Closes the front of a small servo gearmotor, mounts it and carries its output shaft. Distances in mm behind the mounting face; angles from the right, as seen from the front, toward the floor.
- Host: flange 90 square, 6.5 holes on a 76 square, register 65 h7 reaching −8.5
- Output shaft: 10, central; a circlip on it turns just ahead of the front bearing
- Two bearings 12 × 24 × 6, front faces at −4 and 5.5; bore circlip 1.2 thick at 11.8
- Layshaft bush 7 × 6, 17.5 straight below the axis, ending at 14.5
- Gears behind 15, reaching 32 from the axis
- Cover, 88 across, on a 0.5 gasket at 37: M4 threads on a 65 circle at 53°, 173°, 293°; 3 mm dowels on 78 at 22.5° and 202.5°
- Motor: M4 threads on an 80 circle at 45°, 135°, 225°, 315°
- Loads: 100 N across the shaft at −25.75, 40 N inward, 1.1 N m
- Grease inside; 3,000 a year

Bosses, ribs and a deep gear room in one piece, 3,000 times a year, call for an A380 die casting. Its basic wall is 3 mm, and pads, joint face and bearing seat carry at least 0.5 mm of stock.

Only four pads, 13.5 mm square and 2 mm high, meet the host's face, so milling them gives one true plane. Lugs 14.5 mm wide, reaching 14 mm behind that face, back the mounting holes.

The side load puts 100 × 34.25 / 9.5 = 360 N on the front bearing. That is only 2.5 MPa over its 24 × 6 mm seat, so a 30 mm hub is enough. A 1.5 mm lip with an 11 mm hole shields the shaft's circlip.

The cover's screws fall half in the spigot's wall, where a drill would wander. Notches 8 mm wide are cast, then milled flat 9.5 mm behind the face, and sink the heads. Joint face and bearing seat are turned from the spigot, so that the shaft runs true to the host.

CAD program (FreeCAD, mm):

```python
"""Gear case. z = 0 is the mounting face and z points to the rear; +x is to the right as seen from the front, +y points to the floor."""

import math
import FreeCAD as App
import Part
from FreeCAD import Vector

LEAD_IN = 0.5
EDGE = 0.3
STOCK = 0.5  # on the machined faces of die castings
CAST_WALL = 3
CAST_R = 1.5
CORE_R = 2.2  # upright corners of deep cores
ROOT_R = 0.5  # at the roots of bosses and ribs
DRAFT = 2
RIB = 2.5
CLEARANCE = {2.5: 2.9, 3: 3.4, 4: 4.5}
FLANGE = 90
FLANGE_WEB = 89
FLANGE_R = 7
PAD = 13.5
PAD_H = 2
LUG_W = 14.5
LUG_L = 14
LUG_DRAFT = 1.5
MOUNT_PITCH = 76
MOUNT_HOLE = 6.5
SPIGOT_D = 65  # h7
SPIGOT_H = 8.5
NOTCH_D = 8
NOTCH_ANGLES = (53, 173, 293)  # over three screws that hold the cover
SHAFT_HOLE = 11
CASE_D = 88
CASE_L = 37
CASE_DRAFT = 0.7
CASE_PCD = 80
CORNER_ANGLES = (45, 135, 225, 315)
HEAD_RECESS = 7.5
SCREW_SEAT = 9.5
SCREW_BOSS_D, BUSH_BOSS_D = 9.5, 11.5
DOWEL_D = 3
DOWEL_PCD = 78
DOWEL_ANGLES = (22.5, 202.5)
DOWEL_SEAT = 7
DOWEL_GRIP = 0.02
CASE_HUB_D, CASE_HUB_END = 30, 14.5
CASE_LIP, CLIP_ROOM_D = 1.5, 20
SEAM_R = 0.8
OUTPUT_BEARING = (12, 24, 6)
BUSH = (4, 7, 6)
SPACER = (12.1, 15, 3.5)
SHIM = (17, 23.9, 0.3)  # picked at assembly, from 0.3 to 0.8, for an end play of 0.1 to 0.2
CLIP_GROOVE = {10: 9.6, 12: 11.5, 24: 25.2}  # DIN 471 and DIN 472
BORE_CLIP_T = 1.2
CLIP_PLAY = 0.1
OUTER_BEARING_AT = -4
SPACER_AT = OUTER_BEARING_AT + OUTPUT_BEARING[2]
INNER_BEARING_AT = SPACER_AT + SPACER[2]
COLLAR_AT = INNER_BEARING_AT + OUTPUT_BEARING[2]
BORE_CLIP_AT = COLLAR_AT + SHIM[2]
MODULE = 0.5
PINION_TEETH = 14
FIRST_TEETH = 56
CENTRES = MODULE * (PINION_TEETH + FIRST_TEETH) / 2

ORIGIN, UP = Vector(0, 0, 0), Vector(0, 0, 1)


def polar(radius, angle):
    return radius * math.cos(math.radians(angle)), radius * math.sin(math.radians(angle))


def circle_of(diameter, angles, z=0):
    """Points on a pitch circle."""
    return [Vector(*polar(diameter / 2, angle), z) for angle in angles]


def lean(depth, angle=DRAFT):
    """How far a drafted wall leans over its depth."""
    return depth * math.tan(math.radians(angle))


def turned(corners):
    """A round piece through corners (radius, z)."""
    points = [Vector(r, 0, z) for r, z in corners]
    return Part.Face(Part.makePolygon(points + points[:1])).revolve(ORIGIN, UP, 360)


def drilled(steps, way=1, mouth=EDGE):
    """A hole from z = 0 through steps (diameter, depth), with a chamfered mouth and the drill's point."""
    r = steps[0][0] / 2
    corners, top = [(0, 0)] + [(r + mouth, 0)] * bool(mouth), mouth
    for d, depth in steps:
        corners += [(d / 2, top), (d / 2, depth)]
        top = depth
    corners.append((0, top + 0.3 * steps[-1][0]))
    return turned([(x, way * z) for x, z in corners])


def ream_steps(diameter, depth):
    return [(diameter, depth), (round(diameter - 0.2, 1), depth + 1)]


def edges_at(shape, z):
    """The edges that lie at this height."""
    return [e for e in shape.Edges if abs(e.CenterOfMass.z - z) < 0.001]


def drafted(plan, near, far):
    """A drafted body with rounded corners around a sharp plan; near and far are (z, distance of the outline from the plan)."""
    corners = [vertex.Point for vertex in plan.OuterWire.Vertexes]
    normals = [[] for corner in corners]
    pieces = []
    for edge in plan.OuterWire.Edges:
        first, last = edge.ParameterRange
        start, middle, end = [edge.valueAt(t) for t in (first, (first + last) / 2, last)]
        i = min(range(len(corners)), key=lambda k: corners[k].distanceToPoint(start))
        j = min(range(len(corners)), key=lambda k: corners[k].distanceToPoint(end))
        points = [corners[i], middle, corners[j]]
        if isinstance(edge.Curve, Part.Circle):
            centre, axis, angle = edge.Curve.Center, edge.Curve.Axis, math.degrees(last - first)
            out = [(point - centre).normalize() for point in points]
        else:
            centre, axis, angle = ORIGIN, UP, 0
            out = [(end - start).cross(UP).normalize()] * 3
        if plan.distToShape(Part.Vertex(middle + out[1] * 0.01))[0] < 0.001:
            out = [normal * -1 for normal in out]
        normals[i].append(out[0])
        normals[j].append(out[2])
        pieces.append((points, out, centre, axis, angle))
    for corner, (one, two) in zip(corners, normals):
        pieces.append(([corner] * 3, [one, (one + two).normalize(), two], corner, one.cross(two), math.degrees(one.getAngle(two))))

    faces, near_edges, far_edges = [], [], []
    for points, out, centre, axis, angle in pieces:
        (a, m, b), (c, n, d) = [[p + normal * distance + UP * z for p, normal in zip(points, out)] for z, distance in (near, far)]
        if angle:
            faces.append(Part.makeLine(a, c).revolve(centre, axis, angle))
            near_edges.append(Part.Arc(a, m, b).toShape())
            far_edges.append(Part.Arc(c, n, d).toShape())
        else:
            faces.append(Part.Face(Part.makePolygon([a, b, d, c, a])))
            near_edges.append(Part.makeLine(a, b))
            far_edges.append(Part.makeLine(c, d))
    for edges in (near_edges, far_edges):
        faces.append(Part.Face(Part.Wire(Part.sortEdges(edges)[0])))
    skin = Part.makeCompound(faces)
    skin.sewShape()
    return Part.makeSolid(skin)


def rounded_square(size, z, height, angle):
    """A drafted block with the flange's corners."""
    side = size - 2 * FLANGE_R
    plan = Part.makePlane(side, side, Vector(-side / 2, -side / 2, 0))
    return drafted(plan, (z, FLANGE_R), (z + height, FLANGE_R - lean(height, angle)))


def disc(radius, at=0, angle=0):
    """A flat disc, so far from the middle."""
    return Part.Face(Part.Wire(Part.makeCircle(radius, Vector(at, 0, 0)))).rotated(ORIGIN, UP, angle)


def rib_plans(start):
    """The spigot's ribs from this radius outwards, wider by the core's corner radius."""
    half = RIB / 2 + CORE_R
    return [Part.makePlane(SPIGOT_D, 2 * half, Vector(start, -half, 0)).rotated(ORIGIN, UP, angle) for angle in NOTCH_ANGLES]


CASE_BORE = [(OUTPUT_BEARING[1] / 2 + LEAD_IN, CASE_HUB_END), (OUTPUT_BEARING[1] / 2, CASE_HUB_END - LEAD_IN), (OUTPUT_BEARING[1] / 2, OUTER_BEARING_AT),
             (CLIP_ROOM_D / 2, OUTER_BEARING_AT), (CLIP_ROOM_D / 2, CASE_LIP - SPIGOT_H), (SHAFT_HOLE / 2, CASE_LIP - SPIGOT_H), (SHAFT_HOLE / 2, -SPIGOT_H)]
BUSH_SEAT = ream_steps(BUSH[1], BUSH[2])
PRESSED_DOWEL = ream_steps(DOWEL_D - DOWEL_GRIP, DOWEL_SEAT)
FLANGE_BACK, SPIGOT_FLOOR = PAD_H + CAST_WALL, CAST_WALL - SPIGOT_H


def gear_room():
    """What the die's core forms: the room between wall, bosses and hub, and three pockets between the spigot's ribs."""
    rim = CASE_L + STOCK
    bosses = [disc(diameter / 2 + CORE_R, circle / 2, angle)
              for circle, angles, diameter in ((CASE_PCD, CORNER_ANGLES, SCREW_BOSS_D - 1), (DOWEL_PCD, DOWEL_ANGLES, 2 * DOWEL_D), (SPIGOT_D, NOTCH_ANGLES, SCREW_BOSS_D))
              for angle in angles]
    plan = disc(CASE_D / 2 - CAST_WALL - CORE_R, 0, CORNER_ANGLES[0]).cut(bosses + rib_plans(SPIGOT_D / 2)).Faces[0]
    room = drafted(plan, (rim, CORE_R), (FLANGE_BACK, CORE_R - lean(rim - FLANGE_BACK)))

    # hub, with the boss for the bush
    hub_r, boss_r = CASE_HUB_D / 2 + CORE_R, BUSH_BOSS_D / 2 + CORE_R
    y = (CENTRES ** 2 + hub_r ** 2 - boss_r ** 2) / (2 * CENTRES)
    x = math.sqrt(hub_r ** 2 - y ** 2)
    right, left = Vector(x, y, 0), Vector(-x, y, 0)
    plan = Part.Face(Part.Wire([Part.Arc(right, Vector(0, -hub_r, 0), left).toShape(),
                                Part.Arc(left, Vector(0, CENTRES + boss_r, 0), right).toShape()]))
    hub = drafted(plan, (FLANGE_BACK, -CORE_R), (CASE_HUB_END, -CORE_R - lean(CASE_HUB_END - FLANGE_BACK)))
    room = room.cut(hub)
    room = room.makeFillet(ROOT_R, edges_at(room, FLANGE_BACK))

    inside = [disc(CASE_HUB_D / 2 + SEAM_R + CORE_R, 0, NOTCH_ANGLES[0]), disc(BUSH_BOSS_D / 2 + SEAM_R + CORE_R, -CENTRES, -90)]
    bosses = [disc(SCREW_BOSS_D / 2 + lean(rim - FLANGE_BACK) + SEAM_R + CORE_R, SPIGOT_D / 2, angle) for angle in NOTCH_ANGLES]
    plan = disc(SPIGOT_D / 2 - CAST_WALL - CORE_R, 0, NOTCH_ANGLES[0]).cut(inside + bosses + rib_plans(0))
    pockets = []
    for face in plan.Faces:
        pocket = drafted(face, (FLANGE_BACK, CORE_R), (SPIGOT_FLOOR, CORE_R - lean(FLANGE_BACK - SPIGOT_FLOOR)))
        pockets.append(pocket.makeFillet(CAST_R, edges_at(pocket, SPIGOT_FLOOR)))
    return [room] + pockets


def web_room(foot):
    """The room over the flange's web between two lugs, with the blends that rise into them and into the barrel."""
    wall, barrel = LUG_W / 2 - 0.1, foot - 0.1
    near, far = [math.sqrt(radius ** 2 - wall ** 2) for radius in (barrel, FLANGE)]
    a, b, c, d = [Vector(x, y, FLANGE_BACK) for x, y in ((near, wall), (far, wall), (wall, far), (wall, near))]
    plan = Part.Face(Part.Wire([Part.makeLine(a, b), Part.Arc(b, Vector(*polar(FLANGE, 45), FLANGE_BACK), c).toShape(),
                                Part.makeLine(c, d), Part.Arc(d, Vector(*polar(barrel, 45), FLANGE_BACK), a).toShape()]))
    room = plan.extrude(Vector(0, 0, LUG_L))
    return room.makeFillet(CAST_R, [e for e in edges_at(room, FLANGE_BACK) if e.Length < FLANGE])


def gear_case_casting():
    foot = CASE_D / 2 + lean(CASE_L + STOCK - FLANGE_BACK, CASE_DRAFT)

    # lugs on the diagonals
    height = LUG_L - FLANGE_BACK
    bottom, top = LUG_W / 2, LUG_W / 2 - lean(height, LUG_DRAFT)
    section = [Vector(-FLANGE, y, z) for y, z in ((-bottom, FLANGE_BACK), (bottom, FLANGE_BACK), (top, LUG_L), (-top, LUG_L), (-bottom, FLANGE_BACK))]
    bar = Part.Face(Part.makePolygon(section)).extrude(Vector(2 * FLANGE, 0, 0))
    block = rounded_square(FLANGE, FLANGE_BACK, height, LUG_DRAFT)
    lugs = []
    for angle in CORNER_ANGLES[:2]:
        lug = bar.rotated(ORIGIN, UP, angle).common(block)
        lugs.append(lug.makeFillet(SEAM_R, edges_at(lug, LUG_L)))
    barrel = Part.makeCone(foot, foot - lean(CASE_L - FLANGE_BACK, CASE_DRAFT), CASE_L - FLANGE_BACK, Vector(0, 0, FLANGE_BACK))
    case = barrel.multiFuse(lugs).removeSplitter()
    case = case.makeFillet(CAST_R, [e for e in case.Edges if FLANGE_BACK + 1 < e.CenterOfMass.z < LUG_L + 1
                                    and math.hypot(e.CenterOfMass.x, e.CenterOfMass.y) < CASE_D / 2 + 1])

    # the web between the lugs, blended into them and into the barrel
    web = rounded_square(FLANGE_WEB, PAD_H, CAST_WALL + 2, DRAFT / 2)
    over_web = web_room(foot)
    for angle in CORNER_ANGLES:
        web = web.cut(over_web.rotated(ORIGIN, UP, angle))

    # pads
    inner, outer = FLANGE / 2 - PAD, FLANGE / 2
    pad = Part.makeBox(PAD, PAD, FLANGE_BACK, Vector(inner, inner, 0))
    for x, y, radius in ((inner, inner, PAD - FLANGE_R), (outer, inner, LEAD_IN), (outer, outer, FLANGE_R), (inner, outer, LEAD_IN)):
        pad = pad.makeFillet(radius, [e for e in pad.Edges if math.hypot(e.CenterOfMass.x - x, e.CenterOfMass.y - y) < 0.01])
    pads = [pad.rotated(ORIGIN, UP, angle) for angle in (0, 90, 180, 270)]

    spigot_r = SPIGOT_D / 2
    spigot = turned([(0, -SPIGOT_H), (spigot_r - LEAD_IN, -SPIGOT_H), (spigot_r, LEAD_IN - SPIGOT_H), (spigot_r, FLANGE_BACK), (0, FLANGE_BACK)])
    spigot = spigot.rotated(ORIGIN, UP, NOTCH_ANGLES[0])

    case = case.multiFuse([web, spigot] + pads).removeSplitter()
    for core in gear_room():
        case = case.cut(core)
    hub_end = CASE_HUB_END + STOCK
    depth, bush_r = hub_end - SPIGOT_FLOOR, BUSH[1] / 2 - STOCK
    return case.cut(Part.makeCone(bush_r, bush_r - lean(depth), depth, Vector(0, CENTRES, hub_end), Vector(0, 0, -1)))


case = gear_case_casting()
groove = CLIP_GROOVE[OUTPUT_BEARING[1]] / 2
case = case.cut(turned(CASE_BORE + [(0, -SPIGOT_H), (0, CASE_HUB_END)]))
case = case.cut(Part.makeCylinder(groove, BORE_CLIP_T + CLIP_PLAY, Vector(0, 0, BORE_CLIP_AT)))
case = case.cut(drilled(BUSH_SEAT, -1).translated(Vector(0, CENTRES, CASE_HUB_END)))
holes = [drilled(PRESSED_DOWEL, -1).translated(point) for point in circle_of(DOWEL_PCD, DOWEL_ANGLES, CASE_L)]
for circle, angles, recess in ((SPIGOT_D, NOTCH_ANGLES, NOTCH_D), (CASE_PCD, CORNER_ANGLES, HEAD_RECESS)):
    screw = drilled([(recess, SPIGOT_H + SCREW_SEAT), (CLEARANCE[4], SPIGOT_H + CASE_L + 1)], mouth=0)
    holes += [screw.translated(point) for point in circle_of(circle, angles, -SPIGOT_H)]
mount = drilled([(MOUNT_HOLE, LUG_L + 1)], -1, LEAD_IN)
holes += [mount.translated(point) for point in circle_of(MOUNT_PITCH * math.sqrt(2), CORNER_ANGLES, LUG_L)]
for hole in holes:
    case = case.cut(hole)

result = max(case.removeSplitter().Solids, key=lambda solid: solid.Volume)
Part.show(result)
```
